Where the flat lead leaves a servo's plastic case, it needs protection from bending and pulling. Datum: the lead's middle at the wall's outer face.

- Lead: three cores side by side, 3.9 x 1.3 in all.
- Wall 1.3 thick, with a notch 5.6 wide whose floor is 1.4 below the datum. The notch is open upward to a seam 2.2 above the datum, which another case part closes.
- Just inside the wall, a circuit board's top face lies 2.2 below the datum and needs holding down.
- A pull on the lead must not reach the solder joints.
- Indoor dust; up to 75 °C inside.
- Fitted by hand without glue. 20,000 a year; the mould may have one slide.

The part has to flex, seal and grip, so it is moulded in TPE. One slide forms the lead's passage, 3.7 x 1.1. That is 0.2 smaller than the lead each way, so the rubber grips it and takes the pull.

A throat 5.6 wide fills the notch up to the seam. It is 1.4 long for the 1.3 wall. Outside, a collar 7.2 x 4 covers the notch's sides. Inside, a keeper of the same width, 1 thick, overlaps the notch by 0.8 a side, so the grommet cannot be pulled out once the case is closed.

The keeper reaches 2.4 below the lead's middle, 0.2 further than the board's top face, and so presses the board down.

A tapered nose, 3.8 long, carries on from the collar and spreads the lead's bend. Its outer edges are rounded by 0.3.

CAD program (CadQuery, mm):

```python
"""Grommet. Its origin is where the lead's middle crosses the outside of the case."""

import cadquery as cq

BOTTOM_H = 7.2
EDGE_R = 0.4
BREAK = 0.1  # the throat is this much longer than the wall is thick; also added to the nose's corner radius
LEAD_IN = 0.3
BOTTOM_WALL = 1.3
LEAD_Z, WIRE_D = 5, 1.3
COLLAR_W, COLLAR_H, COLLAR_L = 7.2, 4, 1.4
NOSE_W, NOSE_H, NOSE_L = 6.4, 3.2, 3.8
THROAT_W, THROAT_DROP, KEEPER_L = 5.6, 1.4, 1  # in the notch, and behind the wall
KEEPER_NIP = 0.2  # the keeper presses the board on its ledge
LEAD_GRIP = 0.2  # the passage is this much smaller than the lead, and takes a pull off the pads
BOARD_Z = 2
BOARD_T = 0.8
BOARD_TOP = BOARD_Z + BOARD_T  # the board's top face; this, BOARD_Z, LEAD_Z and BOTTOM_H count from the case's underside

collar = (
    cq.Workplane("YZ")
    .rect(COLLAR_W, COLLAR_H)
    .extrude(COLLAR_L)
    .edges("|X")
    .fillet(EDGE_R)
    .faces("<X or >X")
    .edges()
    .fillet(LEAD_IN)
)

nose = (
    cq.Workplane("YZ")
    .workplane(offset=COLLAR_L)
    .placeSketch(cq.Sketch().rect(NOSE_W, NOSE_H).vertices().fillet(EDGE_R + BREAK))
    .extrude(NOSE_L, taper=1)
    .faces(">X")
    .edges()
    .fillet(LEAD_IN)
)

throat = cq.Workplane("XY", origin=(-BOTTOM_WALL - BREAK, 0, -THROAT_DROP)).box(
    BOTTOM_WALL + BREAK, THROAT_W, THROAT_DROP + BOTTOM_H - LEAD_Z, centered=(False, True, False)
)

# the keeper, behind the wall
keeper = (
    cq.Workplane("YZ")
    .workplane(offset=-BOTTOM_WALL - BREAK)
    .rect(COLLAR_W, 2 * (LEAD_Z - BOARD_TOP + KEEPER_NIP))
    .extrude(-KEEPER_L)
    .edges("|X")
    .fillet(EDGE_R)
)

passage = (
    cq.Workplane("YZ")
    .slot2D(3 * WIRE_D - LEAD_GRIP, WIRE_D - LEAD_GRIP)
    .extrude(COLLAR_L + NOSE_L, both=True)
)

result = collar.union(nose).union(throat).union(keeper).cut(passage)
```
